Requirements for the part that locks a removable landing leg in its socket on an aircraft. The user works it by hand, with cold fingers and no tools.

Depths run from the socket's near face, which is flat.
- The socket is 26 mm wide, with a 5.1 mm hole right across.
- The leg's round nose stands in the middle of the socket. Its side has a 5.2 mm notch in line with the hole, between depths of 8.5 and 17.5 mm. The part must fill that notch, so that the leg can neither drop nor turn.
- On the far side a bush with an M4 thread runs from 22 to 34 mm.
- Load: the leg's 0.15 kg, at up to three times its weight. Landing thrust goes through a shoulder, not through this part.
- It must not shake out in flight. Rain and dirt; 600 a year.

Three times the leg's weight is only 4 N, so the fits decide the sizes and aluminium is strong enough. The pin is turned from 6061-T6 bar in one piece and anodised.

The shank is 5 mm thick. It slides in the 5.1 mm hole and leaves 0.2 mm in the notch, so the leg has little play. It is 20 mm long: past the notch it still has 2.5 mm of the socket's far wall to rest in, and it ends 2 mm short of the bush. The knob therefore always meets the socket's face first, and the thread can be drawn tight against it. That alone does not keep the pin from shaking loose: cold fingers give some 0.1 N m, or 125 N in the thread, which stretches the pin by less than 0.003 mm, and bedding-in soon takes that up. So the knob's underside has a groove round the shank, 7.8 mm across and 0.75 mm deep, for a rubber O-ring 4.5 x 1 that grips the shank. Squeezed by 0.2 mm as the knob lands, the ring keeps the thread loaded and rubs against turning.

An M4 end, 11 mm long, follows the shank. Nine millimetres of it engage the bush, which is 13 turns; after that the pin pulls straight out. Its tip is chamfered to find the thread.

The knob is 9 mm across and 8 mm high, enough for two fingers. Smooth, it would slip in cold, wet ones, so its rim has a straight knurl of 0.8 mm pitch. The knurl, 0.4 mm deep, starts 1.5 mm above the underside, since the ring's groove leaves a wall of only 0.6 mm there.

CAD program (FreeCAD, mm):

```python
"""Lock pin. The knob lands on the socket's near face at z = 0; depths in the socket run toward -z."""

import FreeCAD as App
import Part
from FreeCAD import Vector

LEAD_IN = 0.5
EDGE = 0.3
SOCKET_W = 26
LOCK_D = 5
KNOB_D = 9
KNOB_H = 8
KNOB_CHAMFER = 1
KNURL_TEETH, KNURL_DEPTH, KNURL_START = 35, 0.4, 1.5  # straight, 0.8 mm pitch; starts clear of the ring's groove
RING_GROOVE_D, RING_GROOVE_DEPTH = 7.8, 0.75  # for an O-ring 4.5 x 1 round the shank
LOCK_BUSH_SEAT = 4
LOCK_SHANK, LOCK_LENGTH = SOCKET_W - LOCK_BUSH_SEAT - 2, SOCKET_W + 5
KNOB_TOP = [(KNOB_D / 2, KNOB_H - KNOB_CHAMFER), (KNOB_D / 2 - KNOB_CHAMFER, KNOB_H)]
LOCK_PIN_OUTSIDE = [(1.5, -LOCK_LENGTH), (2, LEAD_IN - LOCK_LENGTH), (2, -LOCK_SHANK), (LOCK_D / 2 - EDGE, -LOCK_SHANK),
                    (LOCK_D / 2, EDGE - LOCK_SHANK), (LOCK_D / 2, RING_GROOVE_DEPTH), (RING_GROOVE_D / 2, RING_GROOVE_DEPTH),
                    (RING_GROOVE_D / 2, 0), (KNOB_D / 2, 0)]
profile = [(0, -LOCK_LENGTH), *LOCK_PIN_OUTSIDE, *KNOB_TOP, (0, KNOB_H)]

wire = Part.makePolygon([Vector(x, 0, z) for x, z in profile + profile[:1]])
body = Part.Face(wire).revolve(Vector(0, 0, 0), Vector(0, 0, 1), 360)

# squares on edge cut the knurl's 90 degree grooves
r = KNOB_D / 2
square = Part.makePolygon([
    Vector(r - KNURL_DEPTH, 0, KNURL_START),
    Vector(r, -KNURL_DEPTH, KNURL_START),
    Vector(r + KNURL_DEPTH, 0, KNURL_START),
    Vector(r, KNURL_DEPTH, KNURL_START),
    Vector(r - KNURL_DEPTH, 0, KNURL_START),
])
groove = Part.Face(square).extrude(Vector(0, 0, KNOB_H - KNURL_START))
grooves = [groove.rotated(Vector(0, 0, 0), Vector(0, 0, 1), i * 360 / KNURL_TEETH) for i in range(KNURL_TEETH)]

result = body.cut(grooves)
Part.show(result)
```
